Design the fixed half of a drone arm's fold. The datum is the arm's axis straight above the pin, with x outboard and z up.

- The inner tube, 35 mm outside, ends at x = 3, and a cable bush's 2 mm flange follows. The tube has a 4.2 mm hole on top at x = -26.
- The outer arm swings down 120° on a 6 mm pin at z = -27.5. Its tongue is 14 mm wide, with a 1.5 mm friction plate on each side.
- Open, the halves meet at x = 32.5. Folded, the tongue needs a flat stop at x = -8.5.
- On one side a 10 mm sleeve slides along the pin, pushed by 12.5 mm disc springs with 2.6 kN.
- A lock nut, M58 x 3, reaches inboard to x = 22.
- Flat leads, 13 x 6 mm, pass 9 mm below the axis and bend as it folds.

Thrust closes the joint with 60 N m; a hard landing opens it with 115. Outdoor use; 900 a year.

Socket, cable way and thread share the arm's axis, so I turn them from 6061 bar, then mill the lug and fork.

The socket is 35.2 mm wide and 44 mm deep, for a bonded tube. Its floor at x = 5 traps the bush's flange. Beyond it the way opens to 40 mm, which gives the leads room to bend. A flat on a raised bead takes an M4 screw into the tube's hole.

The nose carries the M58 x 3 thread from x = 22 to the joint face. The fork's slot runs out through its underside, so the tongue can swing clear.

The slot is 17.2 mm wide: tongue, two plates and 0.2 mm of play. Its end wall at x = -8.5 is the folded stop, 4.5 mm thick. One cheek is bored 6 mm for the pin. The other is bored 10 mm for the sliding sleeve, with a 13.5 mm counterbore in which the springs start.

CAD program (CadQuery, mm):

```python
"""Hinge root. The fixed half of the fold: tube socket, fork and threaded nose."""

import cadquery as cq

BOND_D = 35.2  # bonded sockets
PIN_DROP = 27.5
ROOT_MOUTH, ROOT_FLOOR, ROOT_D = -39, 5, 49
BEAD_AT, BEAD_W, BEAD_D, BEAD_FLAT = -26, 16, 54, 26
NOSE_FROM, JOINT_FACE = 22, 32.5
LOCK_D = 58
LOCK_LEAD = 1.9
WAY_D, BAY_D, BAY_FROM = 30, 40, 8  # cable way through the joint, and the bay in which the leads bend
LUG_FROM, LUG_TO, LUG_W, LUG_ROOT, LUG_DROP, LUG_R, LUG_HEEL = -13, 11, 30, -19, 8, 7, 4
FORK_END, FORK_PLAY = -8.5, 0.2
PIN_D = 6
TONGUE_W = 14
FRICTION_T = 1.5
THRUST_D, SPRING_SEAT, SPRING_SINK = 10, 13.5, 1.5  # the sleeve slides in one cheek of the fork; the springs start in a counterbore


def section(points):
    """A closed outline in the XZ plane."""
    return cq.Workplane("XZ").polyline(points).close()


ROOT_BAY = [(JOINT_FACE, BAY_D / 2 + 1), (JOINT_FACE - 1, BAY_D / 2), (BAY_FROM + 4, BAY_D / 2), (BAY_FROM, WAY_D / 2)]
ROOT_SOCKET = [(ROOT_MOUTH, BOND_D / 2 + 0.8), (ROOT_MOUTH + 0.8, BOND_D / 2), (ROOT_FLOOR, BOND_D / 2), (ROOT_FLOOR, WAY_D / 2)]
ROOT_OUTSIDE = [(ROOT_MOUTH, ROOT_D / 2 - 1.5), (ROOT_MOUTH + 1.5, ROOT_D / 2), (NOSE_FROM, ROOT_D / 2), (NOSE_FROM, LOCK_D / 2), (JOINT_FACE - LOCK_LEAD, LOCK_D / 2),
                (JOINT_FACE, LOCK_D / 2 - LOCK_LEAD)]
LUG_BOTTOM = -PIN_DROP - LUG_DROP
FORK_SIDE = TONGUE_W / 2 + FRICTION_T  # one cheek lies here; the other, with the thrust sleeve, stands off by the play
FORK_W = 2 * FORK_SIDE + FORK_PLAY

body = section(ROOT_BAY + ROOT_SOCKET[::-1] + ROOT_OUTSIDE).revolve(360, (0, 0, 0), (1, 0, 0))

bead = (
    cq.Workplane("XZ")
    .moveTo(BEAD_AT - BEAD_W / 2, ROOT_D / 2)
    .threePointArc((BEAD_AT, BEAD_D / 2), (BEAD_AT + BEAD_W / 2, ROOT_D / 2))
    .close()
    .revolve(360, (0, 0, 0), (1, 0, 0))
)

lug = (
    section([(LUG_FROM, LUG_BOTTOM), (LUG_TO, LUG_BOTTOM), (LUG_TO, LUG_ROOT), (LUG_FROM, LUG_ROOT)])
    .extrude(LUG_W / 2, both=True)
    .edges("|Y and >X and <Z").fillet(LUG_R)
    .edges("|Y and <X and <Z").fillet(LUG_HEEL)
)

fork = (
    cq.Workplane("XY")
    .box(JOINT_FACE - FORK_END, FORK_W, LOCK_D, centered=(False, True, False))
    .translate((FORK_END, FORK_PLAY / 2, -WAY_D / 4 - LOCK_D))
)

pin = cq.Workplane("XZ", origin=(0, 0, -PIN_DROP)).circle(PIN_D / 2).extrude(LUG_W)
thrust = cq.Workplane("XZ", origin=(0, 0, -PIN_DROP)).circle(THRUST_D / 2).extrude(-LUG_W)
spring_seat = cq.Workplane("XZ", origin=(0, LUG_W / 2, -PIN_DROP)).circle(SPRING_SEAT / 2).extrude(SPRING_SINK)

bead_flat = (
    cq.Workplane("XY", origin=(BEAD_AT, 0, BEAD_FLAT))
    .box(BEAD_W, BEAD_D, BEAD_D, centered=(True, True, False))
)
bead_hole = cq.Workplane("XY", origin=(BEAD_AT, 0, 0)).circle(4 / 2).extrude(BEAD_D)

root = (
    body.union(bead)
    .union(lug)
    .cut(fork)
    .cut(pin)
    .cut(thrust)
    .cut(spring_seat)
    .cut(bead_flat)
    .cut(bead_hole)
)

result = root
```
